The rotating top of a drone's outrunner motor: it links the magnet ring, the shaft and the blade holder. Heights in mm from the top face of the upper bearing's inner ring, which is 17.1 across.

The shaft is 12.03 in diameter, with the underside of its head at 8.5. The blade holder sits at 8.5 too; it is a bar along x, 96 long, 27 wide and 8.5 thick, with a round hub 44 across and four 4.5 holes on a 23 mm square. The steel magnet ring, bore 82 and outside 85, runs from -21 up to 7 and must be concentric, as the air gap is only 0.5. Standing still below are the stator hub, up to 0 within radius 26, and the windings, up to 2.5 between radii 30 and 36.

Peak torque is 5 N m, lift 147 N, speed 4,300 rpm. The windings are cooled by air drawn through the motor. Spray gets in. 1,200 a year.

With a 0.5 mm air gap, the shaft bore and the ring's seat have to be cut in one clamping, so I turn the bell from 6061. The bore is 12.00 mm for a press on the shaft. The ring's seat is 81.94 mm, 0.06 under its bore to leave room for adhesive, and a 1.5 mm lip above sets its height.

The disc is 4 mm thick, which keeps 2 mm over the windings. That is thin for the holder's M4 screws, so a 44 mm boss makes it 7 mm there and still clears the stator hub by 1.5 mm. A nose of 16.5 mm touches the bearing's inner ring and nothing else.

Six curved windows, 11 mm wide, lie above the windings. The blade holder covers the two on the x axis, so only four let air through, about 1,080 mm² in all. The spokes between the windows are 6.9 mm wide. At 5 N m each takes 5/0.0325/6 = 26 N, which is little. The bell is tumbled, then anodised with the fits masked.

CAD program (build123d, mm):

```python
"""Bell. The top face of the bearing's inner ring, from which the brief counts heights, is at z = 38."""

import math
from build123d import *

LEAD_IN = 0.5
STATOR_Z = 20
STATOR_H = 18
SHAFT_D = 12
BEARING_SPLIT = 17.1
BELL_D, BELL_TOP, BELL_T, BELL_LIP, BELL_BOSS_D, BELL_BOSS_Z = 85, 46.5, 4, 1.5, 44, 39.5
RING_BORE = 82
RING_PLAY = 0.06
BELL_VENTS, VENT_R, VENT_W, VENT_ARC = 6, 32.5, 11, 28
HOLDER_SCREWS = [(x, y) for x in (-11.5, 11.5) for y in (-11.5, 11.5)]
HUB_TOP = STATOR_Z + STATOR_H


def chamfered(corners):
    """The points of an outline; a corner with a third number is cut off by that much."""
    points = []
    for before, here, after in zip(corners[-1:] + corners[:-1], corners, corners[1:] + corners[:1]):
        if len(here) == 2:
            points.append(here)
            continue
        for other in (before, after):
            run = math.dist(here[:2], other[:2])
            points.append(tuple(here[i] + (other[i] - here[i]) * here[2] / run for i in (0, 1)))
    return points


def half_section(corners, axis="Z"):
    """The sketch that is revolved about that axis, from (radius, length) corners."""
    with BuildSketch(Plane.XZ if axis == "Z" else Plane.YX) as section:
        Polygon(*chamfered(corners), align=None)
    return section.sketch


BELL_PROFILE = [(BEARING_SPLIT / 2 - 0.3, HUB_TOP), (BEARING_SPLIT / 2 - 0.3, BELL_BOSS_Z), (BELL_BOSS_D / 2, BELL_BOSS_Z, LEAD_IN), (BELL_BOSS_D / 2, BELL_TOP - BELL_T),
                ((RING_BORE - RING_PLAY) / 2, BELL_TOP - BELL_T, 0.4), ((RING_BORE - RING_PLAY) / 2, BELL_TOP - BELL_LIP), (BELL_D / 2, BELL_TOP - BELL_LIP), (BELL_D / 2, BELL_TOP, 0.8)]
BELL_BORE = [(SHAFT_D / 2, BELL_TOP, 0.5), (SHAFT_D / 2, HUB_TOP, 0.3)]

with BuildPart() as bell:
    revolve(half_section(BELL_PROFILE + BELL_BORE), Axis.Z)
    with BuildSketch(Plane.XY.offset(BELL_TOP)):  # cooling windows
        with PolarLocations(0, BELL_VENTS):
            SlotArc(Edge.make_circle(VENT_R, start_angle=-VENT_ARC / 2, end_angle=VENT_ARC / 2), VENT_W)
    extrude(amount=-BELL_T, mode=Mode.SUBTRACT)
    with Locations(*HOLDER_SCREWS):
        Hole(2)

result = bell.part
```
